- Closes the outer end of a wrist reducer on a robot and keeps its grease in.
- Datum: the back face of the reducer's flange, 190 mm across. Twelve M8 screws of class 12.9, on a 173 mm circle, pass through this part and the flange into the wrist body.
- The reducer's tail, 146 mm across, stands 37 mm out of that face.
- A 3 mm plate with a 157.8 mm hole goes over this part and lies on its outer face, under four of the same screws.
- The screws hold the reducer by friction alone, against 2,400 N m at peak. They must keep about 30 kN of preload each for years.
- Dust and damp outside, and occasional knocks.
- 1,000 are needed a year.

The screws decide the material. A preload of 30 kN under an M8 head bears on π/4 × (13² − 9²) = 69 mm², which is about 435 MPa. Aluminium would creep there and the joint would loosen; C45 holds. With a friction of 0.12 the twelve screws then resist 12 × 30,000 × 0.12 × 0.0865 = 3,700 N m, against the 2,400 asked.

The shape is a plain turned cup. Its flange matches the reducer's 190 mm and is 8 mm thick, with twelve 9 mm holes. The bore is 146.04 mm, so the cup centres itself on the tail. It is 38 mm deep, which leaves 1 mm before the tail's end: the flange always seats first, and liquid gasket between the two faces seals the joint.

Outside, the cup is 157 mm across, so the plate's hole slips over it. That leaves 5.5 mm of wall. The floor is 5 mm thick, and its outer edge is coned off. Paint protects the steel outside. The bore and both faces of the flange are masked for it: a coat would fill the bore's few hundredths of play, and under the screws it would creep and cost preload. What still shows of the flange's outer face is painted once the screws are tight.

CAD program (CadQuery, mm):

```python
"""Bend cap."""

import cadquery as cq

CLEAR = {3: 3.4, 4: 4.5, 5: 5.5, 6: 6.6, 8: 9, 10: 11, 12: 13.5, 20: 22}
SLIP = 0.04
LEAD_IN = 0.5

BEND_REDUCER = dict(flange=190, tail=146, back=44, case_pcd=173, case_count=12, case_screw=8)
BEND_END_WALL = (77, 81)
CAP_IN = BEND_END_WALL[1] - BEND_REDUCER["back"] + 1

flange_r = BEND_REDUCER["flange"] / 2
flange_t = 8
spigot_r = 157 / 2
bore_r = (BEND_REDUCER["tail"] + SLIP) / 2

# half section (radius, z), with a lead-in on each exposed edge
cap = (
    cq.Workplane("XZ")
    .polyline([
        (flange_r - LEAD_IN, 0),
        (flange_r, LEAD_IN),
        (flange_r, flange_t - LEAD_IN),
        (flange_r - LEAD_IN, flange_t),
        (spigot_r, flange_t),
        (spigot_r, CAP_IN - 3),
        (145 / 2, CAP_IN + 5),
        (0, CAP_IN + 5),
        (0, CAP_IN),
        (bore_r, CAP_IN),
        (bore_r, LEAD_IN),
        (bore_r + LEAD_IN, 0),
    ])
    .close()
    .revolve(360, (0, 0, 0), (0, 1, 0))
)

# case screws: a bolt circle that straddles its centre lines
case_screws = (
    cq.Workplane("XY")
    .polarArray(BEND_REDUCER["case_pcd"] / 2, 180 / BEND_REDUCER["case_count"], 360, BEND_REDUCER["case_count"])
    .circle(CLEAR[BEND_REDUCER["case_screw"]] / 2)
    .extrude(flange_t)
)

result = cap.cut(case_screws)
```
